A gearmotor turns a robot's gripper about its own axis through one pair of spur gears. This is the small gear, on the motor's shaft.
- The large gear has 50 teeth of module 1, 20° pressure angle, 10 mm wide. The shafts are 37.5 mm apart.
- Motor shaft: 8 mm, ending flush with the gears' front faces. It has a 3 mm cross hole, 3.5 mm behind the gears' rear faces.
- The motor's mounting plate begins 9 mm behind those rear faces.
- Torque on this gear: 7.5 N m at peak, and 12.5 N m if the gripper is forced against the motor's brake.
- It turns at 20 rpm, both ways, greased, in a closed box. Play shows up at the fingertips.
- One per robot; 40 a year.

The centre distance leaves 75 - 50 = 25 teeth, which gives 2:1. Against the brake, the teeth carry 12.5 / 0.0125 = 1,000 N. By Lewis that is 1,000 / (10 × 1 × 0.34) = 294 MPa at the root, too much for soft steel that reverses, so I take C45 and harden it.

The shaft's cross hole takes a slotted spring pin, which leaves no play, so I put a hub for it behind the teeth. At 12.5 N m each side of the 3 mm pin is sheared by 12.5 / 0.008 = 1,560 N, about half of what a slotted spring pin stands.

The hub is 7 mm long, which leaves 2 mm to the plate. It is 18 mm across, below the teeth's root circle of 22.5 mm, so the hob runs out freely over it. A small cone joins it to the teeth.

The bore is ground to 8 mm after hardening, so the gear runs true. The teeth are thinned by only 0.08 mm, enough to turn freely.

The part in build123d (millimetres):

```python
"""Roll pinion."""

import math
from build123d import *

GEAR_MODULE = 1
PINION_TEETH = 25
GEAR_W = 10
BACKLASH = 0.08
PINION_PIN = 3
X = Vector(1, 0, 0)
LOW = (Align.CENTER, Align.CENTER, Align.MIN)
CUT = Mode.SUBTRACT


def polar(r, degrees, x=0, y=0):
    return x + r * math.cos(math.radians(degrees)), y + r * math.sin(math.radians(degrees))


def level(points, z):
    return [(x, y, z) for x, y in points]


def outline(*corners):
    """A sketch through corners (x, y), or (x, y, radius) where one is rounded."""
    area = sum(a[0] * b[1] - b[0] * a[1] for a, b in zip(corners, corners[1:] + corners[:1]))
    with BuildSketch() as s:
        Polygon(*[c[:2] for c in corners[::1 if area > 0 else -1]], align=None)
        for c in corners:
            if len(c) == 3 and c[2]:
                fillet(s.vertices().sort_by_distance((*c[:2], 0))[0], c[2])
    return s.sketch


def prism(sketch, z0, z1, mode=Mode.ADD, on=Plane.XY):
    extrude(on.offset(z0) * sketch, amount=z1 - z0, dir=on.z_dir, mode=mode)


def boss(d, z0, z1, at=((0, 0),), mode=Mode.ADD):
    with Locations(*level(at, z0)):
        Cylinder(d / 2, z1 - z0, align=LOW, mode=mode)


def bore(d, z0, z1, at=((0, 0),)):
    boss(d, z0, z1, at, CUT)


def turned(*corners, edge=0.5):
    """Revolves corners (r, z) about Z. Each square outside edge is chamfered by edge, or by a corner's third number."""
    turn = sum(a[0] * b[1] - b[0] * a[1] for a, b in zip(corners, corners[1:] + corners[:1]))
    points = []
    for k, c in enumerate(corners):
        here, size = Vector(*c[:2]), c[2] if len(c) == 3 else edge
        back, on = Vector(*corners[k - 1][:2]) - here, Vector(*corners[(k + 1) % len(corners)][:2]) - here
        square = abs(back.dot(on)) < 1e-6 and on.cross(back).Z * turn > 0
        if square and c[0] and size and (len(c) == 3 or min(back.length, on.length) >= 2.5 * size):
            points += [here + back.normalized() * size, here + on.normalized() * size]
        else:
            points.append(here)
    revolve(Plane.XZ * outline(*[(p.X, p.Y) for p in points]), Axis.Z)


def drill(d, at, along, depth, mode=CUT):
    with Locations(*[Plane(p, z_dir=along).location for p in at]):
        Cylinder(d / 2, depth, align=LOW, mode=mode)


def gear(teeth):
    """Involute spur teeth of 20 degrees, one of them on +x."""
    pitch = GEAR_MODULE * teeth / 2
    base, root, tip = pitch * math.cos(math.radians(20)), pitch - 1.25 * GEAR_MODULE, pitch + GEAR_MODULE
    involute = lambda r: math.tan(math.acos(min(base / r, 1))) - math.acos(min(base / r, 1))
    half = lambda r: math.degrees(math.pi / 2 / teeth - BACKLASH / 2 / pitch + involute(pitch) - involute(r))
    with BuildSketch() as s:
        with BuildLine():
            for k in range(teeth):
                a, start = 360 * k / teeth, max(base, root + 0.3)
                flank = lambda side: [polar(r, a + side * half(r)) for r in (start, pitch, tip)]
                foot = half(start) + math.degrees(0.12 / root)
                Line(polar(root, a - foot), flank(-1)[0])
                ThreePointArc(*flank(-1))
                Line(flank(-1)[2], flank(1)[2])
                ThreePointArc(*flank(1)[::-1])
                Polyline(flank(1)[0], polar(root, a + foot), polar(root, a + 360 / teeth - foot))
        make_face()
    return s.sketch


PINION_HUB = 7

with BuildPart() as p:
    prism(gear(PINION_TEETH), 0, GEAR_W)
    turned((0, -PINION_HUB), (9, -PINION_HUB, 0), (9, -0.8), (9.8, 0), (0, 0))
    bore(8, -PINION_HUB, GEAR_W)
    drill(PINION_PIN, [(-9, 0, -PINION_HUB / 2)], X, 18)

result = p.part
```
